In a servo's gear train this gear takes the drive from a small pinion and passes it to the output wheel. Heights are in mm from the underside of the output wheel.

Input: a 10-tooth steel pinion, module 0.3, 20°, shift +0.4, at 6.6 centres, z 3.85 to 6.9. We need 3.4 : 1 here.
Output: a 35-tooth steel wheel, module 0.4, shift -0.4, at 9.0 centres, z 0 to 3.7. We need 3.5 : 1 there. That wheel has its backlash already.

The gear spins on a fixed, hardened 1.5 mm pin, between a pad at z -0.35 and a stop at z 6.6. It is lowered onto the pin after the output wheel is in place.

At stall the output teeth see 100 N at the pitch circle. Unloaded, it turns at about 320 rpm. It runs greased, in a sealed case. Make 30,000 a year.

The two ratios fix the teeth: 34 on the wheel and 10 on the pinion. I make both in one piece, since a joint on so small a pinion would be its weakest place.

Flank pressure decides the material. On the pinion it is 473 x sqrt(100 / (3.7 x 4) x 4.5 / 3.5) = 1,390 MPa, so it is 42CrMo4, hardened to 48 HRC. Metal injection moulding forms teeth and bore together, and lets the pinion run straight into the wheel with no gap for a cutter.

The pinion has a shift of +0.4, which thickens its roots and leaves 0.9 mm of steel round the bore. Its lower 0.21 mm tapers, so that it slides into mesh from above.

The wheel is 2.4 wide and has 0.06 taken off its teeth for backlash. The bore is 1.54, which gives 0.04 of play on the pin, with a lead-in at the bottom. Over all the gear is 6.75 long, with 0.1 of play at each end.

The model, in build123d:

```python
"""Third gear. Wheel and pinion in one piece. z = 0 is the pinion's lower end, 0.25 below the underside of the output wheel."""

import math
from build123d import *

LEAD_IN = 0.3
MESHES = [(0.3, 10, 37, 0.07), (0.3, 10, 36, 0.06), (0.3, 10, 34, 0.06), (0.4, 10, 35, 0.04)]  # the backlash comes off the wheel's teeth
PRESSURE_ANGLE, SHIFT, ROOT_FILLET = 20, 0.4, 0.3  # profile shift, plus on pinions and minus on wheels, and root radius, both in modules


def toward(start, angle, distance):
    return start[0] + distance * math.cos(math.radians(angle)), start[1] + distance * math.sin(math.radians(angle))


OUTPUT_Z, OUTPUT_FACE = 11.8, 3.7
WHEEL_2_W = 1.5
WHEEL_3_W = 2.4
WHEEL_GAP = 0.4
WHEEL_3_Z = OUTPUT_Z + OUTPUT_FACE + WHEEL_GAP
WHEEL_2_Z = WHEEL_3_Z + WHEEL_3_W + WHEEL_GAP
WHEEL_1_Z = WHEEL_2_Z + WHEEL_2_W + WHEEL_GAP
PINION_OVER = 0.25
PINION_3_Z, PINION_2_Z, PINION_1_Z, MOTOR_PINION_Z = (z - PINION_OVER for z in (OUTPUT_Z, WHEEL_3_Z, WHEEL_2_Z, WHEEL_1_Z))
PIN_D = 1.5
GEAR_BORE, BORE_LEAD = PIN_D + 0.04, 0.2


def level(z):
    return Plane.XY.offset(z)


def turned(*corners, at=(0, 0)):
    """Half a section of (radius, z) corners, for a revolve about the upright axis through at."""
    with BuildSketch() as half:
        Polygon(*corners, align=None)
    return Pos(*at) * (Plane.XZ * half.sketch)


def seat(d, floor, mouth, at, lead=LEAD_IN):
    """Half the section of a round seat with a lead-in at its mouth."""
    way = math.copysign(1, floor - mouth)
    return turned((0, mouth), (d / 2 + lead * 0.6, mouth), (d / 2, mouth + way * lead), (d / 2, floor), (0, floor), at=at)


def pinion(mesh):
    """Module, teeth, shift and thinning."""
    return MESHES[mesh][0], MESHES[mesh][1], SHIFT, 0


def wheel(mesh):
    return MESHES[mesh][0], MESHES[mesh][2], -SHIFT, MESHES[mesh][3]


def tip_r(module, teeth, shift, thinning):
    return module * (teeth / 2 + 1 + shift)


def toothed(module, teeth, shift, thinning):
    """The outline of an involute gear with a tooth on +x and rounded roots."""
    pitch, pressure = module * teeth / 2, math.radians(PRESSURE_ANGLE)
    base, root, tip = pitch * math.cos(pressure), pitch + module * (shift - 1.25), tip_r(module, teeth, shift, thinning)
    involute = lambda a: math.tan(a) - a
    thick = module * (math.pi / 2 + 2 * shift * math.tan(pressure)) - thinning
    half = lambda r: math.degrees(thick / (2 * pitch) + involute(pressure) - involute(math.acos(min(base / r, 1))))
    start, step, edges = max(base, root), 360 / teeth, []
    for k in range(teeth):
        on = lambda r, side, more=0: toward((0, 0), k * step + side * half(r) + more, r)
        for side in (-1, 1):
            edges.append(Edge.make_three_point_arc(on(start, side), on((start + tip) / 2, side), on(tip, side)))
            if root < base:
                edges.append(Edge.make_line(on(root, side), on(base, side)))
        edges.append(Edge.make_three_point_arc(on(tip, -1), on(tip, 0), on(tip, 1)))
        edges.append(Edge.make_three_point_arc(on(root, 1), on(root, 0, step / 2), on(root, -1, step)))
    with BuildSketch() as outline:
        add(Face(Wire(edges)))
        fillet([corner for corner in outline.vertices() if math.hypot(corner.X, corner.Y) < root + 0.001], ROOT_FILLET * module)
    return outline.sketch


def pinion_teeth(mesh, length):
    """A pinion's teeth from z = 0 up; their lower ends taper, to slide into mesh."""
    r = tip_r(*pinion(mesh))
    with BuildPart() as teeth:
        extrude(toothed(*pinion(mesh)), length, dir=(0, 0, 1))
        revolve(turned((r - 0.5, 0), (r + 0.1, 0), (r + 0.1, PINION_OVER)), Axis.Z, mode=Mode.SUBTRACT)
    return teeth.part


def gear_bore(length):
    return seat(GEAR_BORE, length, 0, (0, 0), BORE_LEAD)


length = WHEEL_3_Z - PINION_3_Z
with BuildPart() as gear:
    add(pinion_teeth(3, length))
    extrude(level(length) * toothed(*wheel(2)), WHEEL_3_W, dir=(0, 0, 1))
    revolve(gear_bore(length + WHEEL_3_W), Axis.Z, mode=Mode.SUBTRACT)

result = gear.part
```
